Users must see which way gas flows through a small round valve, and read its limits, after it is piped in. Design the label's blank; the print comes later.

It goes on a stainless drum, 50.8 mm in diameter and 31.75 mm long, with 0.8 mm chamfers at both edges. Measured from the drum's inlet edge, a 1.2 mm vent hole is centred at 3.2 mm. It has to stay open wherever the label lands round the drum. The text should be legible from one side, without turning the valve.

Indoor use at 10 to 60 °C, wiped with solvent now and then. 300 a year.

Solvent wiping and a curved steel drum suit self-adhesive aluminium foil, 0.15 mm thick, die cut from sheet. Thin foil follows the drum by hand and stays there.

The blank is 63.5 mm long. Round the drum that covers about 143°, less than half the circumference, so the whole length faces one side. It is 16 mm wide. Centred on the drum it starts 7.9 mm from the inlet edge, about 4 mm beyond the vent's far rim, so no angle can cover the hole. It also stays clear of both chamfers. The corners have a 1.5 mm radius, because sharp ones lift first when wiped.

CAD program (CadQuery, mm):

```python
"""Flow label, drawn as it lies on the drum.

The z axis is the drum's; z = 0 is the middle of the label's width, 15.875 mm from the drum's inlet edge.
"""

from math import degrees
import cadquery as cq

DRUM_D = 50.8
FOIL_T = 0.15
LABEL_W = 16
LABEL_CORNER = 1.5
LABEL_L = 63.5
LABEL_ARC = degrees(2 * LABEL_L / (DRUM_D + FOIL_T))

label = (
    cq.Workplane("XZ")
    .moveTo((DRUM_D + FOIL_T) / 2, 0)
    .rect(FOIL_T, LABEL_W)
    .revolve(LABEL_ARC, (0, 0, 0), (0, 1, 0))
    .edges("%LINE and (not |Z)")
    .fillet(LABEL_CORNER)
)

result = label
```
